- A telescopic driveshaft of a crawler truck has a splined aluminium sleeve with a stub at each end: one stays fixed in it, the other slides as the axle moves. One part should serve both.
- Datum: the end that enters the universal joint.
- Joint yoke: bore 5.05 mm with two flats 4.16 mm apart, 6.2 mm deep and fully round over the first 0.8 mm from its mouth, with an M3 set screw on one flat.
- Sleeve: bore 7.9 mm across the floors of its four keyways, which are 3.9 mm wide; the ridges between them reach in to 5.5 mm across. A 2 mm cross pin passes through it 14 mm from its end, which meets the yoke.
- The sliding end must keep at least 15 mm engaged.
- Torque up to 0.8 N m; grit and water.
- 24,000 a year.

Both ends of the driveshaft get the same stub, which halves the number of parts to set up. It is turned from 42CrMo4 bar: a 5 mm shank 6.2 mm long, then a 7.6 mm head 19 mm long.

Two milled flats, 4 mm apart, carry the torque into the yoke and give the set screw a seat. Even taken as a 4 mm round, the shank sees only 16 x 800 / (π x 4³) = 64 MPa.

Four milled gaps leave keys 3.6 mm wide on the head. With 15 mm engaged they press on the soft sleeve with some 3 to 4 MPa, so it can slide under load. The play of 0.3 mm lets some grit pass. A 2.1 mm cross hole, 14 mm into the head, takes the pin of the fixed stub; in the sliding one it stays empty.

CAD program (build123d, mm):

```python
"""Drive stub. One is pinned in each sleeve, and one slides in it with 15 to 18 mm engaged."""

import math
from build123d import *

SHAFT_D, FLAT, PLAY = 5, 2, 0.1
YOKE_L = 12.2
YOKE_THROAT = 6
PIN_D = 2
PIN_BUSH = PIN_D + PLAY
SPLINE_D = 7.6
SPLINE_KEY = 3.6
SPLINE_L = 19
AXES = {"X": Vector(1, 0, 0), "Y": Vector(0, 1, 0), "Z": Vector(0, 0, 1)}
PLANES = {"X": Plane.YZ, "Y": Plane.XZ, "Z": Plane.XY}  # sketches read (y, z), (x, z) and (x, y)


def poly(*points):
    """A closed outline; a third number rounds that corner."""
    corners, spots = [], [Vector(*p[:2]) for p in points]
    for k, (p, here) in enumerate(zip(points, spots)):
        back, ahead = (spots[k - 1] - here).normalized(), (spots[(k + 1) % len(spots)] - here).normalized()
        if len(p) < 3 or not p[2]:
            corners.append([here])
            continue
        half = math.radians(back.get_angle(ahead)) / 2
        run, inward = p[2] / math.tan(half), (back + ahead).normalized()
        corners.append([here + back * run, here + inward * (p[2] / math.sin(half) - p[2]), here + ahead * run])
    edges = []
    for corner, following in zip(corners, corners[1:] + corners[:1]):
        if len(corner) == 3:
            edges.append(Edge.make_three_point_arc(*corner))
        if (following[0] - corner[-1]).length > 1e-6:
            edges.append(Edge.make_line(corner[-1], following[0]))
    face = Face(Wire(edges))
    return face if face.normal_at().Z > 0 else -face


def rect(u0, u1, v0, v1, r=0):
    return poly((u0, v0, r), (u1, v0, r), (u1, v1, r), (u0, v1, r))


def disc(d, at=(0, 0)):
    return Face(Wire.make_circle(d / 2, Plane((*at, 0))))


def lay(axis, sketch, at):
    return sketch.moved(Location(AXES[axis] * at) * PLANES[axis].location)


def prism(axis, sketch, start, end, draft=0):
    """The sketch extruded along an axis from start to end, narrowing by the draft as it goes."""
    way, solids = AXES[axis] * math.copysign(1, end - start), []
    for face in lay(axis, sketch, start).faces():
        solid = Solid.extrude(face, AXES[axis] * (end - start))
        if draft:
            sides = [f for f in solid.faces() if abs(f.normal_at().dot(way)) < 1e-6]
            solid = solid.draft(sides, Plane(AXES[axis] * start, z_dir=way), draft)
        solids.append(solid)
    return solids[0] if len(solids) == 1 else Compound(solids)


def turned(axis, profile, at=(0, 0), angle=360):
    """A solid of revolution from (radius, place along the axis) points, about the line through at."""
    centre = PLANES[axis].from_local_coords((*at, 0))
    across = PLANES[axis].x_dir
    return Solid.revolve(poly(*profile).moved(Plane(centre, x_dir=across, z_dir=across.cross(AXES[axis])).location), angle, Axis(centre, AXES[axis]))


def steps(start, *lengths, bore=0, chamfer=0.3):
    """The profile of a stepped shaft from (diameter, end) pairs, with both ends chamfered."""
    points, z = [], start
    for d, end in lengths:
        points += [(d / 2, z), (d / 2, end)]
        z = end
    c, way = chamfer, math.copysign(chamfer, z - start)
    if chamfer:
        points = [(points[0][0] - c, start), (points[0][0], start + way), *points[1:-1], (points[-1][0], z - way), (points[-1][0] - c, z)]
    return [(bore / 2, start), *points, (bore / 2, z)]


def each(sketches):
    return sketches if isinstance(sketches, list) else [sketches]


def pocket(axis, sketches, start, end, draft=0):
    cut([prism(axis, sketch, start, end, draft) for sketch in each(sketches)])


def cut(solids):
    add(solids, mode=Mode.SUBTRACT)


def holes(axis, d, places, start, end, draft=0):
    pocket(axis, [disc(d, at) for at in each(places)], start, end, draft)


def ring_of(shape, count, start=0):
    return [shape.rotate(Axis.Z, start + 360 * k / count) for k in range(count)]


def two_flats(start, end, flat=FLAT):
    return [(start, end, flat, turn) for turn in (0, 180)]


def flats(start, end, flat=FLAT, turn=0):
    cut(prism("Z", rect(flat, 6, -6, 6), start, end).rotate(Axis.Z, turn))


def shaft(lengths, milled=()):
    with BuildPart() as piece:
        add(turned("Z", steps(*lengths)))
        for flat in milled:
            flats(*flat)
    return piece.part


SPLINE_AT, SLEEVE_PIN_AT = YOKE_L - YOKE_THROAT, 14
DRIVE_STUB, DRIVE_STUB_FLATS = (0, (SHAFT_D, SPLINE_AT), (SPLINE_D, SPLINE_AT + SPLINE_L)), two_flats(-1, SPLINE_AT - 0.5)


def spline_gaps(key):
    """The four gaps between keys of that width."""
    return ring_of(rect(key / 2, SPLINE_D, key / 2, SPLINE_D), 4)


with BuildPart() as stub:
    add(shaft(DRIVE_STUB, DRIVE_STUB_FLATS))
    pocket("Z", spline_gaps(SPLINE_KEY), SPLINE_AT, SPLINE_AT + SPLINE_L)
    holes("X", PIN_BUSH, (0, SPLINE_AT + SLEEVE_PIN_AT), -SPLINE_D, SPLINE_D)

result = stub.part
```
